On a wearable frame, each shoulder strap ends in a buckle on the wearer's front. This piece ties that buckle down to the waist belt and sets the strap's length.

- The buckle takes webbing 38 mm wide and 2 mm thick. Its lower bar is 4 mm in diameter, with its centre 68 mm above the belt's lower edge.
- The belt is 38 mm wide; the piece may cover its full width.
- The wearer must be able to let the strap out by 50 mm and still have an end to grip.
- The frame weighs 13.4 kg and hangs from two straps: 66 N each, or 130 N when stepping.
- Worn indoors over clothes. 24 a year.

The buckle settles the section: 38 × 2 mm webbing. At 130 N that carries only 130 / 76 = 1.7 MPa, so strength decides nothing here and length is the real choice.

From the bar the strap runs 68 mm down to the belt's lower edge. The last 38 mm lie on the belt and give the stitching its full width. At the top it folds round the 4 mm bar and comes back down on the outside as a free tail of 90 mm. Letting out 50 mm leaves 40 mm to hold.

Flat, with the fold and 40 mm for a hem at the free end, the piece is about 207 mm long. It is cut from the roll by laser, which also seals the ends against fraying. It has no holes: the buckle grips it anywhere along the tail above the hem.

A plain free end has nothing to stop it: let out by 90 mm under load, the strap runs out of the buckle and the frame drops from that shoulder. So the end, once through the buckle, is folded over twice by 20 mm and sewn: 6 mm thick, it cannot follow the 2 mm webbing through, and stops the strap after 70 mm. It is folded outward, which leaves the side that slides along the strap smooth.

The model, in CadQuery:

```python
"""Harness tail, in its threaded shape.

The origin is level with the centre of the buckle's lower bar, in the middle of the strap. x runs down, to the belt's lower edge at x = 68;
the free tail lies toward -y, away from the wearer, and ends in a hem.
"""

import cadquery as cq

WEBBING = 38
WEBBING_THICK = 2
BUCKLE_GAP = 32
BUCKLE_BAR = 4
STRAP_FOLD = (BUCKLE_BAR + WEBBING_THICK) / 2
PELVIS_Z = 1045
HARNESS_BUCKLE_Z = 1110
HARNESS_TAIL_END = 90
HARNESS_HEM = 20  # the free end is folded outward twice by this much, and sewn once it is through the buckle

length = HARNESS_BUCKLE_Z - BUCKLE_GAP / 2 - PELVIS_Z + WEBBING / 2
half = WEBBING_THICK / 2
tail_y = -2 * STRAP_FOLD  # the middle of the tail that lies back along the strap

# the strap, folded round the buckle's bar
strap = (
    cq.Workplane("XY")
    .moveTo(length, half)
    .lineTo(0, half)
    .threePointArc((-STRAP_FOLD - half, -STRAP_FOLD), (0, tail_y - half))
    .lineTo(HARNESS_TAIL_END, tail_y - half)
    .lineTo(HARNESS_TAIL_END, tail_y + half)
    .lineTo(0, tail_y + half)
    .threePointArc((-STRAP_FOLD + half, -STRAP_FOLD), (0, -half))
    .lineTo(length, -half)
    .close()
    .extrude(WEBBING / 2, both=True)
)

# the hem's three layers can't pass the buckle
hem = cq.Workplane("XY").box(HARNESS_HEM, 3 * WEBBING_THICK, WEBBING).translate(
    (HARNESS_TAIL_END - HARNESS_HEM / 2, tail_y - WEBBING_THICK, 0)
)

result = strap.union(hem)
```
